A receiver's T-shaped antenna stands outside the plastic nose of a quadcopter, and this clip holds it there through crashes and vibration; 1,000 a year. Taking the antenna's centre as datum, the wall's outer face is 4.3 mm away and the wall is up to 2.9 mm thick. The antenna's middle is 3 mm across and 9 mm long, its two arms are 1.5 mm across and run up and down along the wall, and a 2.8 mm stub, 8.6 mm long, points through a 5 mm hole in the wall opposite the centre. The wall also has a clearance hole for an M2 screw, 11 mm down along the antenna and 2.8 mm to one side, and a propeller sweeps past, so nothing may stand more than 4 mm outboard of the antenna's axis.

The clip must flex over the antenna and survive knocks, so it is moulded in TPU.

The antenna lies in a channel that opens toward the wall. Once the clip is mounted, the wall closes the channel and the antenna cannot fall out. The channel is 2.85 mm wide round the 3 mm middle, for a light grip, and 1.5 mm round the lower arm. The body tapers outward and ends 3.3 mm beyond the axis, inside the propeller's limit.

One screw alone would let the upper end swing. A split plug therefore enters the 5 mm hole, with two fingers whose barbs stand 0.45 mm out and catch behind the 2.9 mm wall. The antenna's stub fills the slot between the fingers and keeps them from folding inward, so the barbs hold without a second screw. The stub is there on the way in too, as the antenna must be in the clip first: the fingers can close by only 0.2 mm in all, and the barbs, 5.8 mm across, pass the 5 mm hole only as the TPU itself is squeezed by 0.3 mm a side, about a fifth of its thickness there. That push is still to be tried on the first mouldings. At the foot, a tab 4.8 mm wide and 1.4 mm thick takes the M2 screw. If the channel ended with the body, 8.6 mm below the antenna's centre, 3.7 mm of this tab would lie across its mouth and bar the lower arm's way in from the wall side. The 1.5 mm channel therefore runs on right through the tab; that leaves 0.9 mm of TPU beside the screw hole, and the screw's 3.8 mm head still bears fully.

The model, in CadQuery:

```python
"""Dipole clip. The dipole lies along y; the channel opens toward the cage's wall, at -z."""

import math

import cadquery as cq

M2_CLEAR = 2.2
SOFT_GRIP = 0.15
WHISKER_D = 1.5
BALUN_D = 3
BALUN_L = 9
CLIP_FOOT = 4.3  # from the dipole's axis to the cage's wall
CLIP_ROWS = [(-CLIP_FOOT, -2.6, 3.5, -8.6, 3), (-2.5, -3.2, 3.6, -8.5, 4.1), (0, -3.8, 3.7, -8.4, 4.5), (2.4, -1.6, 3.5, -7.2, 4), (3.3, -0.6, 3.2, -6, 3)]  # height; across, from and to; along, from and to
CLIP_SCREW, CLIP_TAB_W, CLIP_TAB_T = (2.8, -11), 4.8, 1.4
CLIP_HOLE, CLIP_WALL, CLIP_BARB, CLIP_NOSE = 5, 2.9, 0.45, 1.4  # two barbed fingers, backed by the dipole's stub, hold the clip's upper end in the cage's wall


def outline(h, x0, x1, y0, y1, r):
    shape = cq.Sketch().rect(x1 - x0, y1 - y0).vertices().fillet(r).reset()
    return shape.moved(cq.Location(cq.Vector((x0 + x1) / 2, (y0 + y1) / 2, h)))


clip = cq.Workplane("XY").placeSketch(*[outline(*row, 1.8) for row in CLIP_ROWS]).loft(ruled=True)

tab = (
    cq.Workplane("XY", origin=(0, 0, -CLIP_FOOT))
    .center(CLIP_SCREW[0] - 1, CLIP_SCREW[1] + 2.2)
    .slot2D(2 * math.hypot(1, 2.2) + CLIP_TAB_W, CLIP_TAB_W, math.degrees(math.atan2(-2.2, 1)))
    .extrude(CLIP_TAB_T)
)
clip = clip.union(tab)

stem = CLIP_HOLE / 2 - 0.05
fingers = (
    cq.Workplane("XZ", origin=(0, 0, -CLIP_FOOT))
    .polyline([(0, 0), (0, -CLIP_WALL - CLIP_NOSE), (stem - 0.3, -CLIP_WALL - CLIP_NOSE), (stem + CLIP_BARB, -CLIP_WALL), (stem, -CLIP_WALL), (stem, 0)])
    .close()
    .revolve(360, (0, 0, 0), (0, 1, 0))
)
clip = clip.union(fingers)

tips = -CLIP_FOOT - CLIP_WALL - CLIP_NOSE
for width, start, end in ((BALUN_D - SOFT_GRIP, -BALUN_L / 2, BALUN_L), (WHISKER_D, CLIP_SCREW[1] - CLIP_TAB_W / 2, 0)):  # the lower arm's channel runs on through the tab
    channel = (
        cq.Workplane("XZ", origin=(0, start, 0))
        .moveTo(-width / 2, 0)
        .lineTo(-width / 2 - 0.08, tips)
        .lineTo(width / 2 + 0.08, tips)
        .lineTo(width / 2, 0)
        .threePointArc((0, width / 2), (-width / 2, 0))
        .close()
        .extrude(start - end)
    )
    clip = clip.cut(channel)

screw_hole = (
    cq.Workplane("XY", origin=(*CLIP_SCREW, -CLIP_FOOT))
    .circle(M2_CLEAR / 2)
    .extrude(CLIP_TAB_T)
)
clip = clip.cut(screw_hole)

result = clip
```
